- Carries all gripping gear for a 2.4 m cage and hangs under two lifting rams.
- Datum: its middle, y lengthwise.
- Ram feet: 200 x 260 mm at (0, ±850), M12x30 screws at ±68, ±106 through 18 mm. Dowels, 10 mm, at (36, -740) and (-36, -960).
- Below: grippers 150 x 60 at (±83, ±1,020); press cylinders, 42 mm thick, at (±128, ±715) and (0, ±1,100); rotary cylinder in the middle; sensor hub 30 x 150 at (0, 560), M4 screws at x = ±21.
- Above: valve block 84 x 180 at (108, 0), ports downward; electrical box at (15, 225), leads downward; chain support, M8 at (±71, -529 ±32).
- Two sensor brackets on the -x edge, y = -170 and -430.
- Payload 50 kg on the grippers. The rams may differ 1 mm in height.
- Needed: 12 yearly.

Two rams that can differ in height call for something that bends between them. A flat plate of 350 x 12.7 mm does: over the 1,440 mm between the feet, 1 mm of difference takes only 50 N and stresses it to 4 MPa. The grippers sit 40 mm beyond the feet, so the payload hardly bends it.

The outline follows the gear. 2,280 mm leaves 19 mm beyond the end cylinders, and 350 mm leaves 17 mm beside the grippers.

It is S235, laser-cut and drilled. The two dowel holes are reamed to 10 H7, since the pins would sit loose in drilled ones. The M12 threads go through and hold 12 mm of screw. Only one ram foot has dowels; the other finds its place in its wide holes.

A 66 x 130 mm window lets the valve block's hoses pass down, and a 52 x 22 mm slot passes the sensor leads. Bracket threads enter the edge. There is also a 50 x 170 mm slot at (-85, -185).

The part in CadQuery (millimetres):

```python
"""Tool plate; z points up from the middle of its underside."""

import math
import cadquery as cq


def mirrored(*points):
    """The points and their mirror images about both axes."""
    return sorted({(i * x, j * y) for x, y in points for i in (-1, 1) for j in (-1, 1)})


T3 = 3.04
T10 = 9.53
T13 = 12.7
FACED = 18  # plate that is milled flat
RAM_TUBE_W = 152.4
PITCH = {3: 0.5, 4: 0.7, 5: 0.8, 6: 1, 8: 1.25, 10: 1.5, 12: 1.75, 16: 2, 20: 2.5}  # ISO 261 coarse
CLEAR = {3: 3.2, 4: 4.5, 5: 5.5, 6: 6.6, 8: 9, 10: 11, 12: 13.5, 16: 17.5, 20: 22}  # ISO 273
EDGE_BREAK = 0.5
CORNER = 12
Z_GUIDE_HEIGHT = 36  # ISO 12090 size 25, flanged block
Z_SHIM = 1.52
RAM_SPAN = 1700
RAM_HALF = RAM_TUBE_W / 2
CARRIER_IN = RAM_HALF + T10 + Z_GUIDE_HEIGHT + Z_SHIM
RAM_FOOT_SCREWS = mirrored((68, 106))
RAM_DOWELS, RAM_DOWEL = [(36, 110), (-36, -110)], 10
Z_CHAIN_PITCH, Z_CHAIN_H, Z_CHAIN_BEND = 50, 35, 5
Z_CHAIN_RISE = Z_CHAIN_PITCH / math.tan(math.pi / 2 / Z_CHAIN_BEND)
Z_CHAIN_Y = -RAM_SPAN / 2 + CARRIER_IN + FACED + 20
TROUGH = (114, 50, 1545)
TROUGH_GAP = 10
TROUGH_Y = Z_CHAIN_Y + Z_CHAIN_RISE + Z_CHAIN_H / 2 + TROUGH_GAP + T3
TROUGH_FOOT_Y = TROUGH_Y - TROUGH[1] / 2
TROUGH_SCREWS = mirrored((71, 32))
TOOL_PLATE = (350, 2280)
TOOL_SLOT, TOOL_SLOT_AT = (50, 170), (-85, -185)
SMALL_W, SMALL_T = 96, 42
TRUSS_X = 83
STIRRUP_Y = 715
GRIPPERS = mirrored((TRUSS_X, 1020))
GRIPPER_SCREWS = mirrored((55, 20))
STIRRUP_PRESSERS, END_PRESSERS = mirrored((128, STIRRUP_Y)), mirrored((0, 1100))
ROTARY_SCREWS = mirrored((22, 45))
VALVES_AT = (108, 0)
VALVE_SCREWS = mirrored((30, 80))
VALVE_WINDOW = (66, 130)
EYE_Y = (-170, -430)
EYE_SCREWS = mirrored((20, 0))
TOOL_BOX_AT = (15, 225)
TOOL_BOX_SCREWS = mirrored((36, 68))
SENSOR_WAY = (0, 64)
INPUT_HUB_Y = 560
INPUT_HUB_SCREWS = mirrored((21, 0))


def around(centres, points):
    return [(a + x, b + y) for a, b in centres for x, y in points]


def swapped(points):
    return [(y, x) for x, y in points]


def make_tool_plate():
    rams = mirrored((0, RAM_SPAN / 2))
    base = mirrored((SMALL_W * 5 / 24, SMALL_T / 2 - 8))
    eyes = around([(y, 0) for y in EYE_Y], EYE_SCREWS)
    side = cq.Plane(origin=(-TOOL_PLATE[0] / 2, 0, T13 / 2), xDir=(0, 1, 0), normal=(-1, 0, 0))

    valve_window = (
        cq.Workplane("XY")
        .center(*VALVES_AT)
        .rect(*VALVE_WINDOW)
        .extrude(T13)
        .edges("|Z")
        .fillet(7)
    )
    tool_slot = cq.Workplane("XY").center(*TOOL_SLOT_AT).slot2D(TOOL_SLOT[1], TOOL_SLOT[0], 90).extrude(T13)
    sensor_slot = (
        cq.Workplane("XY")
        .pushPoints(around([TOOL_BOX_AT], [SENSOR_WAY]))
        .slot2D(52, 22)
        .extrude(T13)
    )

    plate = (
        cq.Workplane("XY")
        .box(*TOOL_PLATE, T13, centered=(True, True, False))
        .edges("|Z")
        .chamfer(CORNER)
        .cut(tool_slot)
        .cut(valve_window)
        .cut(sensor_slot)
        .faces("<Z or >Z")
        .edges()
        .chamfer(EDGE_BREAK)
    )

    plate = (
        plate.faces(">Z")
        .workplane(origin=(0, 0, 0))
        .pushPoints(around(rams, RAM_FOOT_SCREWS))
        .hole(12)
        .pushPoints(around(rams[:1], RAM_DOWELS))  # the far foot finds its place in its wide holes
        .hole(RAM_DOWEL)
        .pushPoints(
            around(GRIPPERS, GRIPPER_SCREWS)
            + around(END_PRESSERS, base)
            + around(STIRRUP_PRESSERS, swapped(base))
            + ROTARY_SCREWS
        )
        .hole(CLEAR[6])
        .pushPoints(around([VALVES_AT], VALVE_SCREWS))
        .hole(6)
        .pushPoints(around([(0, TROUGH_FOOT_Y)], TROUGH_SCREWS))
        .hole(8)
        .pushPoints(around([TOOL_BOX_AT], TOOL_BOX_SCREWS) + around([(0, INPUT_HUB_Y)], INPUT_HUB_SCREWS))
        .hole(4)
    )

    # blind threads for the eyes
    return (
        plate.copyWorkplane(cq.Workplane(side))
        .pushPoints(eyes)
        .hole(6, 14)
        .pushPoints(eyes)
        .hole(6 - PITCH[6], 14 + 4 * PITCH[6])
    )


result = make_tool_plate()
```
